Power button for the back of a desk robot; a fingertip works it, and an angry thumb may push with 25 N.

Take the seat inside the rear wall as datum. From there the wall is 1.7 mm thick to the outside, with an opening 2.7 × 5.3 mm, long side upright. Round the opening the outside is dished by 0.8 mm. The button should end flush with the back and must not fall out. The seat inside is 2.7 × 9.7 mm. Two posts, 1.4 mm thick and 8.6 mm apart, above and below the opening's middle, have their ends 1.8 mm inside the datum; they must stop the button after 0.8 mm. A switch's plunger waits 2.45 mm inside, behind a soft pad 1.5 mm thick that is stuck to the button. A circuit board stands 1.65 mm beside the button's axis.

30,000 a year, white like the wall.

The button needs a cap to press and a flange to hold it in, and both must fit beside a board. So the flange grows only lengthwise: it is 9.4 mm long but just as wide as the cap, 2.4 mm, which leaves 0.45 mm to the board.

White ABS matches the wall, and a simple two-plate mould makes it. The cap is 2.4 × 5 mm and 1.7 mm high, so it ends flush with the back; pressed home, it is level with the dish's floor. It has 0.15 mm of play a side, and its edge is rounded by 0.4 mm for the finger.

The flange is 1 mm thick, which puts its back 0.8 mm from the posts. They take the hard push in place of the switch. With 12.5 N on each post, 1.15 mm from the cap, the flange bends at 12.5 × 1.15 / 0.4 = 36 MPa. That is close to what ABS bears, so it must be tested.

The model, in CadQuery:

```python
"""Button. Its origin lies where the flange bears on the rear wall."""

import cadquery as cq

DRAFT = 1
HEAD_D = 52
WALL = 2
BACK_Y = HEAD_D / 2
BUTTON_W, BUTTON_L, BUTTON_FLANGE, BUTTON_FLANGE_T, BUTTON_SEAT = 2.4, 5, 9.4, 1, 0.3
BUTTON_Y = BACK_Y - WALL + BUTTON_SEAT  # where the button's flange bears on the rear wall

button = (
    cq.Workplane("XY")
    .placeSketch(cq.Sketch().rect(BUTTON_W, BUTTON_L).vertices().fillet(0.8))
    .extrude(BACK_Y - BUTTON_Y, taper=DRAFT)
    .faces(">Z")
    .edges()
    .fillet(0.4)
)
flange = cq.Workplane("XY").rect(BUTTON_W, BUTTON_FLANGE).extrude(-BUTTON_FLANGE_T)

result = button.union(flange)
```
